The steering horn of a model car sits on this shaft. Heights count from the underside of the lower bearing.

- Bearings: bore 4, z 0 to 2.5; bore 6, z 12.5 to 15. An O-ring 6 × 0.8 runs just above.
- Drive: a 16-tooth pinion, module 0.5, shift +0.4, 11.5 mm away, z 6.1 to 9.7; ratio 1.875. On its axis also turn wheels 17.2 across (z 3.1 to 4.0) and 16 across (z 9.7 to 12.1).
- Opposite the pinion, a wall stands 7.95 mm from the axis.
- Horn: 25-tooth spline, 5.92 mm, M3 screw; the housing ends at z 16.7.
- A potentiometer's D shaft, 2.45 mm with a flat 0.5 deep, rises to z 3.6 and must follow without play. At mid-travel its flat faces the pinion.
- Travel ends on two fixed blocks above z 9.7, outside radius 5.3. They stop a 1.5 mm lug 110° each way from mid-travel, where it points away from the pinion.

Stall is 1.47 N·m, with kerb strikes of twice that. We build 20,000 a year, for −15 to 70 °C.

Wheel, spline and stop belong in one piece, since any joint between them would carry the full 1.47 N·m. I have it metal-injection moulded in stainless 420, tap the M3 thread while it is soft, harden it to 50 HRC and grind both journals in one holding.

The wheel has 30 teeth and a tip of 15.5 mm, which stays 0.2 clear of the wall. At stall 196 N acts on a 3.1 mm face, about 450 MPa at the root, so the roots are full radii. A pocket in the underside saves mass and leaves a 1 mm web. The collar above is 6.6 mm, 0.2 clear of the 16 mm wheel.

A lug, 1.5 mm wide and out to 7.6 mm, meets the blocks.

The D recess is 2.6 mm wide and fits one way only. Deep inside, four short ribs bite 0.045 mm into the potentiometer's shaft. They take out the play, yet let the shaft lean a little if the axes differ.

The part in CadQuery (millimetres):

```python
"""Output gear. z = 0 lies 3.6 above the underside of the lower bearing; +x points to the pinion."""

from math import acos, cos, degrees, radians, sin, sqrt, tan
import cadquery as cq

DRAFT = 0.5
LEAD_IN = 0.3
INNER_R = 0.3  # inside corners of the mouldings
MODULE, TEETH, SHIFT, TIP_D, THINNING, ROOT_H = 0.5, 30, -0.4, 15.5, 0.02, 0.67  # output wheel
PRESSURE_ANGLE = 20
EDGE = 0.15  # chamfer on the lower edge of the wheel's tips
STOREY_GAP = 0.5
DECK_FOOT, DECK_T = -2.3, 1.2  # foot and thickness of the plate that holds the lower bearing
DECK_FLOOR = DECK_FOOT + DECK_T
GEAR1_Z, WHEEL1_T = -0.5, 0.9
GEAR2_Z = GEAR1_Z + WHEEL1_T + STOREY_GAP
WHEEL2_T = 1.1
GEAR3_Z, OUTPUT_WHEEL_T = GEAR2_Z + WHEEL2_T + STOREY_GAP, 3.1
LUG_R, LUG_W, LUG_TOP, LUG_CHAMFER = 7.6, 1.5, 8.5, 1  # on the output wheel, for the stops
LOWER_BEARING_BORE, LOWER_BEARING_WIDTH = 4, 2.5
UPPER_BEARING_BORE = 6
LOWER_BEARING_Z, UPPER_BEARING_Z, SHAFT_PLAY = DECK_FLOOR - LOWER_BEARING_WIDTH, 8.9, 0.15
JOURNAL_PLAY = 0.006
LOWER_JOURNAL, UPPER_JOURNAL = LOWER_BEARING_BORE - JOURNAL_PLAY, UPPER_BEARING_BORE - JOURNAL_PLAY
SPLINE_TEETH, SPLINE_D, SPLINE_ROOT_D = 25, 5.92, 5.3
SPLINE_LAND, SPLINE_GAP = 0.2, 0.1
SPLINE_Z, SHAFT_TOP = 12.5, 16.7
SPLINE_END_D, SPLINE_CHAMFER = 4.8, 0.9
HORN_THREAD, HORN_PITCH, HORN_THREAD_DEPTH, HORN_HOLE_DEPTH, HORN_SINK_D = 3, 0.5, 7, 9, 3.6
NECK_D, COLLAR_D, POCKET_D, POCKET_DEPTH = 5, 6.6, 10.8, 2.1
KEY_D, KEY_FLAT, KEY_DEPTH, KEY_LEAD_IN = 2.6, 0.8, 4.2, 0.2  # the potentiometer's D shaft fits one way only, its flat away from the lug
KEY_RIB_D, KEY_RIB_H, KEY_RIB_L, KEY_RIB_RAMP = 0.6, 0.12, 1.9, 0.5
KEY_RIB_PITCH, KEY_RIB_ANGLE = 1, 135  # on the flat, and on the back


def polar(r, angle):
    return r * cos(radians(angle)), r * sin(radians(angle))


def turned(outline):
    """The solid about Z whose half section runs through these (diameter, z)."""
    return (
        cq.Workplane("XZ")
        .polyline([(d / 2, z) for d, z in outline])
        .close()
        .revolve(360, (0, 0, 0), (0, 1, 0))
    )


def around(tool, count, start=0):
    """Copies of a tool, evenly spaced about Z."""
    shape = tool.val()
    return cq.Workplane("XY").polarArray(0, start, 360, count).eachpoint(lambda loc: shape.moved(loc))


def half_tooth(r):
    """Half the angle that an involute tooth takes up at radius r."""
    pressure = radians(PRESSURE_ANGLE)
    roll = acos(min(1, MODULE * TEETH / 2 * cos(pressure) / r))
    at_pitch = (radians(90) + 2 * SHIFT * tan(pressure) - THINNING / MODULE) / TEETH
    return degrees(at_pitch + tan(pressure) - pressure - tan(roll) + roll)


def flank_radii(r0, r1):
    return [r0 + (r1 - r0) * share for share in (0, 0.15, 0.4, 0.7, 1)]


def tooth_gaps(z, height):
    """All gaps of the output wheel, with round roots, from z upward; a tooth stands on +x."""
    root = MODULE * (TEETH / 2 - 1.25 + SHIFT)
    half_pitch = 180 / TEETH
    flank = [polar(r, half_pitch - half_tooth(r)) for r in flank_radii(root + ROOT_H * MODULE, TIP_D / 2 + 0.02)]
    other = [(x, -y) for x, y in flank]
    gap = (
        cq.Workplane("XY", origin=(0, 0, z))
        .moveTo(*flank[0])
        .spline(flank[1:], includeCurrent=True)
        .lineTo(TIP_D / 2 + MODULE, 0)
        .lineTo(*other[-1])
        .spline(other[-2::-1], includeCurrent=True)
        .threePointArc((root, 0), flank[0])
        .close()
        .extrude(height)
    )
    return around(gap, TEETH, half_pitch)


foot, wheel_top = LOWER_BEARING_Z, GEAR3_Z + OUTPUT_WHEEL_T
web_z, collar_top = GEAR3_Z + POCKET_DEPTH, UPPER_BEARING_Z - SHAFT_PLAY

piece = turned([
    (0, foot), (LOWER_BEARING_BORE - 2 * LEAD_IN, foot), (LOWER_JOURNAL, foot + LEAD_IN),
    (LOWER_JOURNAL, DECK_FLOOR), (NECK_D, DECK_FLOOR), (NECK_D, web_z),
    (POCKET_D - 2 * POCKET_DEPTH * tan(radians(DRAFT)), web_z), (POCKET_D, GEAR3_Z),
    (TIP_D - 2 * EDGE, GEAR3_Z), (TIP_D, GEAR3_Z + EDGE), (TIP_D, wheel_top), (COLLAR_D, wheel_top), (COLLAR_D, collar_top),
    (UPPER_JOURNAL, collar_top), (UPPER_JOURNAL, SPLINE_Z - (UPPER_JOURNAL - SPLINE_D) / 2), (SPLINE_D, SPLINE_Z),
    (SPLINE_D, SHAFT_TOP - SPLINE_CHAMFER), (SPLINE_END_D, SHAFT_TOP), (0, SHAFT_TOP),
])
piece = piece.edges(cq.selectors.BoxSelector((-1, -1, web_z - 0.01), (1, 1, web_z + 0.01))).fillet(2 * INNER_R)
piece = piece.cut(tooth_gaps(GEAR3_Z, OUTPUT_WHEEL_T))

# lug for the stops; at neutral it points away from the pinion
lug = (
    cq.Workplane("XZ")
    .polyline([(0, wheel_top), (0, LUG_TOP), (LUG_CHAMFER - LUG_R, LUG_TOP), (-LUG_R, LUG_TOP - LUG_CHAMFER), (-LUG_R, wheel_top)])
    .close()
    .extrude(LUG_W / 2, both=True)
)
piece = piece.union(lug)

# spline
x, y = polar(SPLINE_D / 2, 180 / SPLINE_TEETH - degrees(SPLINE_LAND / SPLINE_D))
groove = [(SPLINE_ROOT_D / 2, SPLINE_GAP / 2), (x, y), (x + LEAD_IN, y)]
groove_cut = (
    cq.Workplane("XY", origin=(0, 0, SPLINE_Z))
    .polyline([(u, -v) for u, v in groove] + groove[::-1])
    .close()
    .extrude(SHAFT_TOP - SPLINE_Z)
)
piece = piece.cut(around(groove_cut, SPLINE_TEETH))

# recess for the potentiometer, with its ribs
half_flat = sqrt((KEY_D / 2) ** 2 - KEY_FLAT ** 2)
recess = (
    cq.Workplane("XY", origin=(0, 0, foot))
    .moveTo(KEY_FLAT, half_flat)
    .threePointArc((-KEY_D / 2, 0), (KEY_FLAT, -half_flat))
    .close()
    .extrude(KEY_DEPTH, taper=DRAFT / 2)
)
piece = piece.cut(recess)
piece = piece.newObject(piece.faces("<Z").val().innerWires()[0].Edges()).chamfer(KEY_LEAD_IN)
rib = turned([
    (0, 0), (KEY_RIB_D, 0), (KEY_RIB_D, -KEY_RIB_L),
    (KEY_RIB_D / 2, -KEY_RIB_L - KEY_RIB_RAMP), (0, -KEY_RIB_L - KEY_RIB_RAMP),
])
sunk = KEY_RIB_D / 2 - KEY_RIB_H
for side in (-1, 1):
    for u, v in ((KEY_FLAT + sunk, side * KEY_RIB_PITCH / 2), polar(KEY_D / 2 + sunk, side * KEY_RIB_ANGLE)):
        piece = piece.union(rib.translate((u, v, foot + KEY_DEPTH)))

core_d, floor = HORN_THREAD - HORN_PITCH, SHAFT_TOP - HORN_HOLE_DEPTH
piece = piece.cut(turned([
    (0, SHAFT_TOP), (HORN_SINK_D, SHAFT_TOP), (HORN_THREAD, SHAFT_TOP - (HORN_SINK_D - HORN_THREAD) / 2),
    (HORN_THREAD, SHAFT_TOP - HORN_THREAD_DEPTH), (core_d, SHAFT_TOP - HORN_THREAD_DEPTH), (core_d, floor),
    (0, floor - core_d / 2 / tan(radians(59))),
]))

result = piece
```
